Needed: the bar that holds a silicone pressure strip on the table of a vacuum packer, where a heater presses the bag's mouth with 1.05 kN. It must lift off for cleaning and go back only one way round.

Datum: bar's middle on the table, x along it, y inboard, z up.
- Two lugs, 40 long, 12 wide, 9 high, at x ±118, welded in bevels and dressed flush with their flanks.
- A 6 mm pin, 12.8 high, at x 60.
- Strip: underside at z 15, body 16.4 wide and 11 high, with a foot 17.4 wide and 4 high. It is pushed in and must not pull out.
- End plates from x ±196 to ±200, each on two M3 × 12 screws at y ±6, z 12; the plates are 4 thick.
- A 5 mm bag rod rests at y −19, its centre at z 17.5.

Tools reach it from the outboard side only. Brine and detergent get on it. 600 a year.

Everything this bar does except its fixing runs along its whole length, so it is an extrusion in 6063-T6, sawn to 392 mm to fit between the end plates.

Left bare, it does not stand the brine: it pits where it touches the stainless lugs and screws, and the screws seize. So it gets 20 µm of anodising after sawing and drilling; the threads are tapped afterwards. The M4 screws go in with grease, the M3 screws of the end plates with threadlocker on dry threads, which also keeps the brine out. The anodising stands mild detergent, but not caustic cleaners.

Two legs straddle the lugs with 1 mm of play. M4 screws through the outboard leg push the lugs against the other leg and take up that play. They sit at x ±111, with a third at −126. A 6.5 mm hole at x 60 drops over the pin; turned round, the bar will not seat.

The top groove is 17 mm wide at the foot and 16 mm at the lips, so the oversize strip is gripped and held down. A 2 mm ledge at z 15 supports the bag rod.

The 6 mm web between legs and groove spans 13 mm. At 1050/400 = 2.6 N per mm of length, its bending stress is below 1 MPa. Its thickness is there for the M3 threads in the ends, tapped 10 mm deep.

CAD program (OpenSCAD, mm):

```openscad
// Three screw table bar. Anodised after sawing and drilling, then tapped.

$fn = 96;

BAR_L = 400;
BAR_W = 22;
BAR_H = 22;
BAR_WEB = [9, 15];
BAR_LEDGE = 22;
BAR_LEDGE_T = 2;
BAR_SCREW_X = 111;
BAR_SCREW_Z = 6;
BAR_THIRD_SCREW_X = -126;
STRIP_W = 16;
STRIP_FOOT = [17, 4];
BAR_PIN_X = 60;
BAR_PIN_HOLE_D = 6.5;
LUG = [40, 12, 9];
DIE_R = 0.4;
ROD_BRACKET_T = 4;
BRACKET_SCREWS = [[-6, 12], [6, 12]];  // in the ends of the bar's web
BRACKET_THREAD_L = 10;
TABLE_BAR_L = BAR_L - 2 * ROD_BRACKET_T;
M3 = [3, 0.5];
M4 = [4, 0.7];
BOTH = [-1, 1];
eps = 0.01;

// A hole from the origin up along z, open at its start.
module drill(diameter, depth) {
    translate([0, 0, -eps])
        cylinder(d = diameter, h = depth + eps);
}

// Blind threads, drilled three pitches deeper.
module tap(diameter, pitch, depth) {
    drill(diameter, depth);
    drill(diameter - pitch, depth + 3 * pitch);
}

function xy(p) = [p[0], p[1]];
function unit(v) = v / norm(v);

// The arc that rounds corner p between its neighbours a and b.
function arc(a, p, b, radius) =
    let (
        u = unit(a - p),
        v = unit(b - p),
        half_angle = acos(u * v) / 2,
        centre = p + unit(u + v) * radius / sin(half_angle),
        from = p + u * radius / tan(half_angle) - centre,
        to = p + v * radius / tan(half_angle) - centre,
        start = atan2(from[1], from[0]),
        sweep = (atan2(to[1], to[0]) - start + 540) % 360 - 180,
        steps = ceil($fn / 4)
    )
    [for (i = [0 : steps])
        centre + radius * [cos(start + sweep * i / steps), sin(start + sweep * i / steps)]];

// A closed outline; a third number rounds that corner.
module profile(points) {
    n = len(points);
    polygon([
        for (i = [0 : n - 1])
            let (p = points[i])
            each len(p) == 3
                ? arc(xy(points[(i + n - 1) % n]), xy(p), xy(points[(i + 1) % n]), p[2])
                : [p]
    ]);
}

// Half an outline, continued by its mirror image.
function symmetric(half) = concat(half, [
    for (i = [len(half) - 1 : -1 : 0])
        let (p = half[i])
        len(p) == 3 ? [-p[0], p[1], p[2]] : [-p[0], p[1]]
]);

module table_bar_section() {
    half = BAR_W / 2;
    slot = LUG[1] / 2 + 1;
    lug = LUG[1] / 2;
    groove = STRIP_W / 2;
    foot = STRIP_FOOT[0] / 2;
    low = BAR_WEB[0];
    high = BAR_WEB[1];
    lip = [
        [groove, BAR_H, DIE_R],
        [groove, high + STRIP_FOOT[1]],
        [foot, high + STRIP_FOOT[1]],
        [foot, high]
    ];
    profile([
        [-half, 0, DIE_R],
        [-slot, 0, DIE_R],
        [-slot, low, DIE_R],
        [lug, low],
        [lug, 0, DIE_R],
        [half, 0, DIE_R],
        [half, BAR_H, 1],
        each symmetric(lip),
        [-half, BAR_H, 1],
        [-half, high, DIE_R],
        [-BAR_LEDGE, high, 0.8],
        [-BAR_LEDGE, high - BAR_LEDGE_T, 0.8],
        [-half, high - BAR_LEDGE_T, DIE_R]
    ]);
}

module screw_hole(x) {
    translate([x, -BAR_W / 2, BAR_SCREW_Z])
        rotate([-90, 0, 0])
            drill(M4[0], BAR_W / 2);
}

module table_bar() {
    difference() {
        rotate([90, 0, 90])
            linear_extrude(TABLE_BAR_L, center = true)
                table_bar_section();
        for (s = BOTH)
            screw_hole(s * BAR_SCREW_X);
        translate([BAR_PIN_X, 0, 0])
            drill(BAR_PIN_HOLE_D, BAR_H);
        for (side = BOTH, screw = BRACKET_SCREWS)
            translate([side * TABLE_BAR_L / 2, screw[0], screw[1]])
                rotate([0, -side * 90, 0])
                    tap(M3[0], M3[1], BRACKET_THREAD_L);
    }
}

difference() {
    table_bar();
    screw_hole(BAR_THIRD_SCREW_X);
}
```
